- Holds the motor that turns an arm's column through a cord. The motor stands on top with its shaft down.
- Datum: motor axis; x points away from the cord drum.
- Motor: Ø50, centring boss Ø26 × 2, four M4 threads, 8.8 mm deep, on Ø38 at 45° to x. A Ø18 capstan is bonded to its shaft before fitting.
- Below: four Ø12 pillars at x ±20, y ±32, with M5 threads in their tops.
- The cord pulls the capstan towards the drum with up to 300 N, 18 mm below the motor's face.
- To tension the cord, the motor must move 2 mm either way along x and then stay put.
- Make 100 a year, for indoor use.

I let the whole plate slide and keep the motor fixed on it, so the motor's boss can sit in a close 26.1 mm hole. That hole also lets the Ø18 capstan through, and the motor can be taken out with its capstan on.

The four pillar screws pass through slots 5.5 mm wide that give 2 mm of travel each way. Between slots and edges 5.25 mm of metal remains, which sets the outline at 60 × 80 mm with R6 corners. The plate is 8 mm thick; an M4 × 16 screw then reaches 8 mm into the motor.

It is milled from 6061 aluminium. The slots, boss hole and screw holes are cut from one side in one clamping, which keeps the holes in line with the slots. The motor sits on the top face and the underside slides on the pillars, so these two faces must be parallel to keep the motor square to its slide.

CAD program (CadQuery, mm):

```python
"""Motor plate."""

import cadquery as cq

CLEAR = {2: 2.4, 2.5: 2.9, 3: 3.4, 4: 4.5, 5: 5.5, 6: 6.6}

LARGE_MOTOR = {"boss": (26, 2), "circle": 38}  # 48 V, 0.39 N m; boss is (diameter, length)

PILLARS = [(x, y) for x in (-20, 20) for y in (-32, 32)]
MOTOR_PLATE_T = 8


def make_motor_plate():
    """The slots let the motor slide back, which tensions the turret's cord."""
    return (
        cq.Workplane("XY")
        .box(60, 80, MOTOR_PLATE_T, centered=(True, True, False))
        .edges("|Z")
        .fillet(6)
        .faces(">Z")
        .workplane(origin=(0, 0, MOTOR_PLATE_T))
        .pushPoints(PILLARS)
        .slot2D(4 + 5.5, 5.5)
        .cutThruAll()
        .faces(">Z")
        .workplane(origin=(0, 0, MOTOR_PLATE_T))
        .hole(LARGE_MOTOR["boss"][0] + 0.1)
        .faces(">Z")
        .edges(cq.selectors.RadiusNthSelector(-1))
        .chamfer(0.4)
        .faces(">Z")
        .workplane(origin=(0, 0, MOTOR_PLATE_T))
        .polarArray(LARGE_MOTOR["circle"] / 2, 45, 360, 4)
        .hole(CLEAR[4])
    )


result = make_motor_plate()
```
